- Lower half of a battery's vent plug: it screws into the lid and carries a porous ceramic ring. Datum: the face that bears on the gasket.
- Gasket: 36.5 mm outside, 29.2 mm bore, 3 mm thick, squeezed to 2.5 mm between this part and the top of the lid's neck.
- Lid neck: M30 x 2 female thread, about 12 mm long.
- Ceramic ring: 35 mm outside, 25 mm bore, 27 mm high, with 0.8 mm chamfers on its edges. Its size varies by 1%. Its foot stands 3 mm above the datum, and no gas may slip round it.
- A dip tube, at most 15.7 mm across here, hangs through the middle. Gas rises around it, 5.7 cm³/s at most, and acid mist should drain back.
- Terminal collars come within 29 mm of the axis.
- Turned by hand; acid mist inside.
- 20,000 a year.

This part is a cup on a hollow screw. It is moulded in ABS, which takes adhesive well and withstands the mist, and the mould's threaded half unscrews.

The cup opens to 35.8 mm, so a 35 mm ceramic has 0.4 mm a side for glue and for its own 1% error. It is 2.5 mm deep, which leaves most of the ceramic's 27 mm free to breathe. Outside it is 40 mm across, giving a 2 mm wall and a grip well clear of the collars.

The thread is 14 mm long and fills all but the last millimetre of the neck's thread. The bore is 24 mm at the cup. Around the tube that leaves about 250 mm², so gas rises at only some 23 mm/s and droplets can fall back.

Under the cup, a 37 mm face covers the gasket completely.

CAD program (OpenSCAD, mm):

```openscad
// Vent body. Origin in the face that bears on the gasket.

$fn = 96;

DRAFT = 1;
CERAMIC_PLAY = 0.4;
NECK_D = 37;
THREAD_D = 30;
THREAD_L = 14;
THREAD_LEAD_IN = 0.8;
CUP_D = 40;
CUP_FOOT = 0.5;
CUP_H = 5.5;
CUP_RIM_R = 0.5;
ARRESTOR_D = 35;
CUP_FLOOR = 3;
CUP_ROOT_R = 1;
BODY_BORE = 24;
EPS = 0.01;

// What a drafted wall gives way over its height.
function lean(height) = abs(height) * tan(DRAFT);

// A round boss or bore on z: d across at its start, drafted toward its end.
// r rounds the edge at its end; over carries the wall on behind its start.
module boss(d, start, end, r = 0, over = 0) {
    h = abs(end - start);
    centre = [d / 2 - lean(h - r) - r / cos(DRAFT), h - r];
    edge = r > 0
        ? [for (i = [0:12])
            let (a = DRAFT + (90 - DRAFT) * i / 12)
            centre + r * [cos(a), sin(a)]]
        : [[d / 2 - lean(h), h]];

    translate([0, 0, start])
        rotate([end > start ? 0 : 180, 0, 0])
            rotate_extrude()
                polygon(concat(
                    [[0, -over], [d / 2 + lean(over), -over]],
                    edge,
                    [[0, h]]
                ));
}

// The threaded shank, with its lead-in at the bottom.
module thread() {
    rotate_extrude()
        polygon([
            [0, -THREAD_L],
            [THREAD_D / 2 - THREAD_LEAD_IN, -THREAD_L],
            [THREAD_D / 2, -THREAD_L + THREAD_LEAD_IN],
            [THREAD_D / 2, EPS],
            [0, EPS]
        ]);
}

difference() {
    union() {
        thread();
        boss(NECK_D, CUP_FOOT, 0, over = EPS);
        boss(CUP_D, CUP_FOOT, CUP_H, r = CUP_RIM_R);
    }
    boss(ARRESTOR_D + 2 * CERAMIC_PLAY, CUP_H, CUP_FLOOR, r = CUP_ROOT_R, over = EPS);
    boss(BODY_BORE, CUP_FLOOR, -THREAD_L - EPS, over = EPS);
}
```
